Inside the head of a line robot, a gearmotor stands upright over a lead screw and drives it through a coupling. This part holds the gearmotor. The datum is the screw's axis at the motor's lower face; x runs sideways, y to the rear, z up.

- Motor: 37 mm round, centred at y = -7, weight 0.2 kg. Its face has M3 threads on a 31 mm circle about that centre, at 0, 60, 120 degrees and so on from the x axis. A boss 12 across and 6 long surrounds the shaft.
- Coupling: 20 across, its top at z = -12. It accepts 1 mm of offset.
- Head: two 9 mm posts with M4 threads, facing rearward at x = ±24, y = -16, z = 4.
- Room: y from -27 to 13.5. Assembly and service are from the rear.
- Load: 0.9 N·m of motor torque at a stall. The screw's pull goes elsewhere.
- Dry enclosure, vibration from the line.
- Quantity: 150 a year.

The torque puts only 0.9 / 0.048 = 19 N on each post, so stiffness and access set the shape. I mill a U from 6061-T6 plate: a 4 mm floor under the motor and two 10 mm cheeks beside it, each 0.5 clear of the case.

The floor has a 12.1 hole for the boss, which centres the motor on the screw well within what the coupling accepts. Four of the six M3 positions are used. The other two lie over the coupling's rim, where a key could not reach them with the coupling on.

The cheeks run back from the posts' faces to y = 10, and an M4 screw passes through each from the rear. Counterbores 8 deep leave 18 mm under the heads, so a 25 mm screw enters its post by 7. The cheeks are 13 high over all, which leaves 1.25 mm of metal above each counterbore. In front of the posts the floor narrows to 31 to pass between them.

CAD program (FreeCAD, mm):

```python
"""Lift mount. The lift motor stands on z = 0, between two cheeks that are screwed to the head's posts.

The screw's axis stands at x = 0, y = 56, so y here is the brief's y plus 56.
"""

import math

import FreeCAD as App
import Part
from FreeCAD import Vector

LEAD = 0.5  # lead-in chamfer of seats and pilots
CLEAR = {2: 2.4, 3: 3.4, 4: 4.5, 5: 5.5, 6: 6.6}  # ISO 273, medium
SINK = {3: (6, 3.3), 4: (7.5, 4.3), 5: (9, 5.3)}  # counterbores for ISO 4762 heads
FLOOR_Y = 29
RIM_Y = 69.5
SCREW_Y = 56
LIFT_D = 37
LIFT_OFF = 7
LIFT_PCD = 31
LIFT_BOSS = (12, 6)
MOUNT_W, MOUNT_FLOOR, MOUNT_H, MOUNT_Y, MOUNT_SCREW, POST_Y = 58, 4, 13, (30, 66), (24, 4), 40
DOWN = Vector(0, 0, -1)
FRONT = Vector(0, -1, 0)
SIDES = (1, -1)


def drill(shape, spots, way, d, depth):
    return shape.cut([Part.makeCylinder(d / 2, depth, Vector(*spot), way) for spot in spots])


def on_circle(d, count, start=0):
    return [(d / 2 * math.cos(a), d / 2 * math.sin(a)) for a in (math.radians(start + 360 * k / count) for k in range(count))]


def outline(points, z):
    """A polygon through (x, y) or (x, y, corner radius)."""
    corners = [Vector(p[0], p[1], z) for p in points]
    bends = []  # the points that the outline passes at each corner
    for i, p in enumerate(points):
        corner = corners[i]
        if len(p) < 3:
            bends.append([corner])
            continue
        radius = p[2]
        back = (corners[i - 1] - corner).normalize()
        ahead = (corners[(i + 1) % len(corners)] - corner).normalize()
        half = back.getAngle(ahead) / 2
        reach = radius / math.tan(half)
        middle = corner + (back + ahead).normalize() * (radius / math.sin(half) - radius)
        bends.append([corner + back * reach, middle, corner + ahead * reach])
    edges = []
    for i, bend in enumerate(bends):
        edges.append(Part.LineSegment(bends[i - 1][-1], bend[0]).toShape())
        if len(bend) == 3:
            edges.append(Part.Arc(*bend).toShape())
    return Part.Face(Part.Wire(edges))


def mirrored(points):
    """The right half of an outline, from the bottom up, completed by its left half."""
    return points + [(-p[0], *p[1:]) for p in reversed(points)]


LIFT_THREADS = [(x, y - LIFT_OFF) for x, y in on_circle(LIFT_PCD, 6)]
LIFT_SCREWS = [(x, y) for x, y in LIFT_THREADS if y < 0]  # the two beside the shaft lie over the coupling and stay empty

inner = LIFT_D / 2 + 0.5
profile = outline(mirrored([(inner - 3.5, MOUNT_Y[0], 2), (inner - 3.5, POST_Y, 3.5), (MOUNT_W / 2, POST_Y), (MOUNT_W / 2, MOUNT_Y[1])]), -MOUNT_FLOOR)
mount = profile.extrude(Vector(0, 0, MOUNT_H))
mount = mount.cut(Part.makeBox(2 * inner, RIM_Y - FLOOR_Y, MOUNT_H, Vector(-inner, FLOOR_Y, 0)))

# gearmotor screws
mount = drill(mount, [(x, SCREW_Y + y, 0) for x, y in LIFT_SCREWS], DOWN, CLEAR[3], MOUNT_FLOOR)

# gearmotor boss
boss_d = LIFT_BOSS[0] + 0.1
mount = drill(mount, [(0, SCREW_Y, 0)], DOWN, boss_d, MOUNT_FLOOR)
mount = mount.cut(Part.makeCone(boss_d / 2 + LEAD, boss_d / 2, LEAD, Vector(0, SCREW_Y, 0), DOWN))

# mount screws and their heads
mount_screws = [(s * MOUNT_SCREW[0], MOUNT_Y[1], MOUNT_SCREW[1]) for s in SIDES]
mount = drill(mount, mount_screws, FRONT, CLEAR[4], MOUNT_Y[1] - POST_Y)
mount = drill(mount, mount_screws, FRONT, SINK[4][0], 8)

result = mount
Part.show(result)
```
